A motor and reducer turn a spindle through a toothed belt. Please design their bracket; we build 60 a year.

The datum is the reducer's mounting face and the top of the carriage plate. The shaft lies 147.8 mm above the plate and points rearward. The reducer is 86 mm square with a 73 mm pilot 3 mm long, and has four M6 threads in a 69.6 mm square. The belt pulley begins 14 mm behind the face.

The plate has two M8 threads 34 mm in front of the face. In the working position they are 53 mm from the shaft on the side away from the spindle and 70 mm on the side toward it.

To fit the belt, the shaft must move 22 mm toward the spindle. To tighten it, 5 mm the other way. The belt pulls with up to 800 N toward the spindle. Motor and reducer weigh 6 kg and hang in front.

An angle does the job: a wall for the reducer and a foot under it. It is folded from 6.35 mm S235 plate and painted. The foot points forward under the reducer, where the M8 screws can be reached.

Behind the reducer's face there are 14 mm. The wall takes 6.4 mm and the M6 heads 6 mm, so the pulley clears them by 1.6 mm. A thicker wall would use that up.

The belt tries to tip the bracket sideways with 800 N x 148 mm = 118 N m. The 180 mm wide wall takes this edge-on, at under 4 MPa by the foot. Above 60 mm the wall tapers toward the top.

Two slots, 36 x 9 mm, give the whole 27 mm of adjustment. They are offset 8.5 mm from the working position because most of the travel is toward the spindle.

CAD program (OpenSCAD, mm):

```openscad
// Motor mount.

$fn = 96;

PL6 = 6.35;
PL13 = 12.7;
BAR10 = 9.525;
CLEAR_M6 = 6.6;
CLEAR_M8 = 9;
BED_TOP = 460;
RAIL_Z = BED_TOP + BAR10;
RAIL_AXIS = 27;
BLOCK_TOP = 23;
AXIS_Z = 680;
CARRIAGE_Z = RAIL_Z + RAIL_AXIS + BLOCK_TOP;
AXIS_H = AXIS_Z - CARRIAGE_Z - PL13;
NEMA_PITCH = 69.6;
NEMA_PILOT = 73;
MOUNT_HALF = 90;
MOUNT_HOLES = [[-53, -34], [70, -34]];
BELT_SLACK = 22;
BELT_TAKE_UP = 5;

top = AXIS_H + 48;
foot = 47;
bend_radius = 1.5 * PL6;
eps = 0.01;

function arc(centre, r, from, to, steps = 24) =
    [for (i = [0:steps])
        let (a = from + (to - from) * i / steps)
        centre + r * [cos(a), sin(a)]];

// Bent sheet, centred on x = 0.
module folded() {
    centre = [-bend_radius, PL6 + bend_radius];
    rotate([90, 0, 90])
        linear_extrude(2 * MOUNT_HALF, center = true)
            polygon(concat(
                [[-foot, 0]],
                arc(centre, bend_radius + PL6, -90, 0),
                [[PL6, top], [0, top]],
                arc(centre, bend_radius, 0, -90),
                [[-foot, PL6]]
            ));
}

// Cuts an XZ outline through the upright plate.
module through_upright() {
    translate([0, PL6 + eps, 0])
        rotate([90, 0, 0])
            linear_extrude(PL6 + 2 * eps)
                children();
}

module corner_cut() {
    low = [MOUNT_HALF, 60];
    high = [48, top];
    over = eps * (low - high);
    a = low + over;
    b = high - over;
    polygon([a, [a.x, b.y], b]);
}

module slot(length, width) {
    hull()
        for (s = [-1, 1])
            translate([s * (length - width) / 2, 0])
                circle(d = width);
}

difference() {
    folded();

    through_upright() {
        corner_cut();
        mirror([1, 0]) corner_cut();
        translate([0, AXIS_H]) {
            circle(d = NEMA_PILOT + 0.2);
            for (x = [-1, 1], z = [-1, 1])
                translate([x, z] * NEMA_PITCH / 2)
                    circle(d = CLEAR_M6);
        }
    }

    // to fit and tighten the belt
    for (p = MOUNT_HOLES)
        translate([p.x + (BELT_TAKE_UP - BELT_SLACK) / 2, p.y, -eps])
            linear_extrude(PL6 + 2 * eps)
                slot(CLEAR_M8 + BELT_SLACK + BELT_TAKE_UP, CLEAR_M8);
}
```
